A light barrier watches breakers leave a test station. Its two halves face each other across the track, their threads 198 mm apart. Each needs a stand on the table; that makes 40 a year.

Each half is a small plastic housing, 11 mm thick, with two M3 threads at right angles to the light, 86 and 111.4 mm above the table. It must sit on a flat face and not twist. M3 × 16 screws come from the opposite side and should enter it by about 8 mm.

The table is 15 mm thick and has a single 6.6 mm hole under each stand, for an M6 × 25 screw from below. The fitter must be able to aim the beam before tightening. Allow a knock of 50 N at the top.

One screw from below suits a round post: before it is tightened, the whole post turns and aims the beam. It is 12 mm aluminium bar, 117 mm long, faced on the lathe and tapped M6 at the foot, 12 mm deep for the 10 mm of screw that come through the table.

From 82 mm up to the top, two flats are milled, 8 mm apart. One seats the housing, the other the screw heads. The 8 mm also leaves 8 mm of an M3 × 16 for the housing. The cross holes are 3.4 mm, at 86 and 111.4 mm.

A 50 N knock at the top bends the post most at its foot, where the thread hollows it: 50 × 117 / 159 = 37 MPa, well below the yield of 6061-T6. At the flats the lever is only 35 mm.

CAD program (CadQuery, mm):

```python
"""Sensor post."""

import math
import cadquery as cq

PITCH = {3: 0.5, 4: 0.7, 5: 0.8, 6: 1, 8: 1.25}
CLEARANCE = {3: 3.4, 4: 4.5, 5: 5.5, 6: 6.6, 8: 9}
SENSOR_POST_D = 12
SENSOR_POST_L = 117
SENSOR_HOLES_Z = (86, 111.4)


def tapped(m, depth):
    """A blind thread, drilled three pitches deeper."""
    r = round(m - PITCH[m], 1) / 2
    drilled = depth + 3 * PITCH[m]
    point = r * math.tan(math.radians(20))
    return (
        cq.Workplane("XZ")
        .polyline([(0, 0), (m / 2, 0), (m / 2, depth), (r, depth), (r, drilled), (0, drilled + point)])
        .close()
        .revolve(360, (0, 0), (0, 1))
    )


def round_bar(d, length, edge=0.5):
    return cq.Workplane("XY").circle(d / 2).extrude(length).faces("<Z or >Z").edges().chamfer(edge)


post = round_bar(SENSOR_POST_D, SENSOR_POST_L).cut(tapped(6, 12))

# flats for the sensor
flats_z = SENSOR_HOLES_Z[0] - 4
post = (
    post.copyWorkplane(cq.Workplane("XY", origin=(0, 0, flats_z)))
    .pushPoints([(0, -8), (0, 8)])
    .rect(SENSOR_POST_D, 8)
    .cutBlind(SENSOR_POST_L - flats_z)
)

post = (
    post.copyWorkplane(cq.Workplane("XZ"))
    .pushPoints([(0, z) for z in SENSOR_HOLES_Z])
    .circle(CLEARANCE[3] / 2)
    .extrude(SENSOR_POST_D / 2, both=True, combine="cut")
)

result = post
```
